This body joins the two cheeks of a floor jack's lifting arm. Datum: the arm's axle, on the centre plane, arm 1.8 degrees above its lowest; x forward, z up.

The cheeks are 12 mm plates with inner faces at y = ±53 and 10.5 mm holes at (47, -1) and (145, -38). Two 34 mm bushes, 40 mm long, start flush with the cheeks' outer faces and run inward; they need grease. Crank pins, 30 mm, lie at (-53.4, -82.2) and reach in to y = ±36. On each, between y = 44.5 and 52.5, an 8 mm link with a 27 mm eye radius pulls forward with 57 kN.

The arm swings up 76 degrees over a fixed 68 mm oil tube along x, its axis at z = -86. Two 16 mm springs run above it at y = ±27, with tops at z = -26 under the axle. A crosshead parks with its front at x = 142. 3,000 a year.

The shape has to bridge the oil tube, hold two crank pins and keep the cheeks square, which suits a casting: A356-T6, drafted 1 degree from the middle outward, then milled and bored.

A 72 mm wide tunnel clears the tube by 2 mm a side. Outside it, 8 mm ears support the crank pins' inner ends, so each pin is held on both sides of its link. The ear takes about 31 kN of the 57, or 130 MPa on 30 × 8 mm. Recesses outside the ears make room for the links.

A hub of 25 mm radius surrounds the axle. The bushes pass through the cheeks and 28 mm into the hub, and so line the three pieces up. An M6 thread under the hub takes a grease nipple between the bushes. Ahead of it a 10 mm deck and an 8 mm front wall tie the flanks together, and two pointed windows lighten the deck. The cheeks' screws get long M10 threads, since the casting is soft: 21 mm in the front pair of holes, but only 15 mm in the rear pair, which break through the flanks. That is still 1.5 diameters.

CAD program (FreeCAD, mm):

```python
"""Arm centre. Here x is forward, y up and z across the arm, from its centre plane; the axle is at x = 203, y = 140."""

import FreeCAD as App
import Part
from FreeCAD import Vector
from math import cos, radians, sin, tan


def polar(at, r, angle):
    return at[0] + r * cos(radians(angle)), at[1] + r * sin(radians(angle))


PLATE_HIGH = 170
AXLE = (203, 140)
ARM_HALF = 53
ARM_BUSH = (34, 40)
HUB_R = 25
CRANK_R = 98
CRANK_ANGLE = -123
CRANK_D = 30
CRANK = polar(AXLE, CRANK_R, CRANK_ANGLE)
DRIVE_Y = 44.5
ARM_BACK = [(229, 170, 90), (188, 170, 28), (113, 36, 21)]
CENTRE_X, CENTRE_Z, DECK_T, NOTCH_Z = (336, 358), (42, 124), 10, 109
WINDOW_X, WINDOW_Y = (240, 282), (9.5, 38)
EAR_Y, RECESS_Z, SKIRT_Z, HOLLOW = 36, 87, 103, (350, 90)
CENTRE_SCREWS = [(250, 139), (348, 102)]
POINT = tan(radians(31)) / 2  # length of a drill's point, in diameters
PITCH = {4: 0.7, 6: 1, 8: 1.25, 10: 1.5, 12: 1.75}


def outline(corners, z=0, inset=0):
    """A polygon whose corners (x, y, radius) are rounded."""
    points = [Vector(c[0], c[1], z) for c in corners]
    bends = []
    for i, (x, y, *r) in enumerate(corners):
        p = points[i]
        if not r:
            bends.append([p])
            continue
        r = r[0]
        back = (points[i - 1] - p).normalize()
        ahead = (points[(i + 1) % len(points)] - p).normalize()
        half_angle = back.getAngle(ahead) / 2
        bisector = (back + ahead).normalize()
        centre = p + bisector * (r / sin(half_angle))
        reach = r / tan(half_angle)
        # an inset shrinks the outer corners and widens the inner ones (corners run anticlockwise)
        scale = 1 - inset / r if ahead.cross(back).z > 0 else 1 + inset / r
        arc = [p + back * reach, centre - bisector * r, p + ahead * reach]
        bends.append([centre + (q - centre) * scale for q in arc])
    edges = []
    for bend, following in zip(bends, bends[1:] + bends[:1]):
        if len(bend) == 3:
            edges.append(Part.Arc(*bend).toShape())
        edges.append(Part.LineSegment(bend[-1], following[0]).toShape())
    return Part.Wire(edges)


def tapped(at, along, size, length):
    """The cutter for a tapped hole that runs from at in the direction along."""
    at, along = Vector(*at), Vector(*along)
    pitch = PITCH[size]
    d, depth = round(size - pitch + 0.01, 1), length + 2 * pitch
    thread = Part.makeCylinder(size / 2, length + 1, at - along, along)
    drill = Part.makeCylinder(d / 2, depth, at, along)
    point = Part.makeCone(d / 2, 0, POINT * d, at + along * depth, along)
    return thread.multiFuse([drill, point]).removeSplitter()


ARM_BORES = [(AXLE, ARM_BUSH[0]), (CRANK, CRANK_D)]


def under_deck(x):
    (x0, z0, _), x1, z1 = ARM_BACK[0], CENTRE_X[1], CENTRE_Z[1]
    return x, z0 + (z1 - z0) * (x - x0) / (x1 - x0) - DECK_T


HUB_LOW = AXLE[1] - HUB_R
CENTRE = [*ARM_BACK, (200, ARM_BACK[2][1], 22), (240, SKIRT_Z, 20), (CENTRE_X[0], SKIRT_Z, 4), (CENTRE_X[0], HOLLOW[1], 4), (*HOLLOW, 4),
          (HOLLOW[0], CENTRE_Z[0], 3), (CENTRE_X[1], CENTRE_Z[0], 3), (CENTRE_X[1], CENTRE_Z[1], 2)]
TUNNEL = [(110, 15), (CENTRE_X[0] + 1, 15), (*under_deck(CENTRE_X[0] + 1), 4), (*under_deck(AXLE[0] + HUB_R), 4),
          (AXLE[0] + HUB_R, HUB_LOW, 21), (AXLE[0] - HUB_R, HUB_LOW, 21), (AXLE[0] - HUB_R, 160), (110, 160)]
RECESS = [(110, 15), (260, 15), (260, RECESS_Z), (110, RECESS_Z)]  # for the drive links
RECESS_Y = DRIVE_Y - 0.5
CENTRE_HOLES = [tapped((*at, s * ARM_HALF), (0, 0, -s), 10, 21) for s in (-1, 1) for at in CENTRE_SCREWS]
NIPPLE_HOLE = tapped((AXLE[0], HUB_LOW, 0), (0, 1, 0), 6, HUB_R - ARM_BUSH[0] / 2 + 3)  # greases the axle between its bushes


def centre_body(half):
    """The centre's side view, drafted from the middle out to +-half."""
    inset = half * tan(radians(1))
    sections = [outline(CENTRE, -half, inset), outline(CENTRE), outline(CENTRE, half, inset)]
    return Part.makeLoft(sections, True, True)


def centre_core():
    """The tunnel over the power unit, and the two pointed windows."""
    (x0, x1), (y0, y1), end = WINDOW_X, WINDOW_Y, CENTRE_X[1] + 12
    core = Part.Face(outline(TUNNEL, -EAR_Y)).extrude(Vector(0, 0, 2 * EAR_Y))
    windows = []
    for s in (-1, 1):
        window = Part.Face(outline([(x0, s * y1, 2.5), (x1, s * y0, 6), (end, s * y0), (end, s * y1)]))
        window = window.rotated(Vector(0, 0, 0), Vector(1, 0, 0), 90).translated(Vector(0, NOTCH_Z, 0))
        windows.append(window.extrude(Vector(0, PLATE_HIGH - NOTCH_Z + 10, 0)))
    return core.multiFuse(windows).removeSplitter()


body = centre_body(ARM_HALF).cut(centre_core())
for s in (-1, 1):
    body = body.cut(Part.Face(outline(RECESS, s * RECESS_Y)).extrude(Vector(0, 0, s * ARM_HALF)))
for at, d in ARM_BORES:
    body = body.cut(Part.makeCylinder(d / 2, 4 * ARM_HALF, Vector(*at, -2 * ARM_HALF)))
for cutter in [*CENTRE_HOLES, NIPPLE_HOLE]:
    body = body.cut(cutter)

result = body.removeSplitter()
Part.show(result)
```
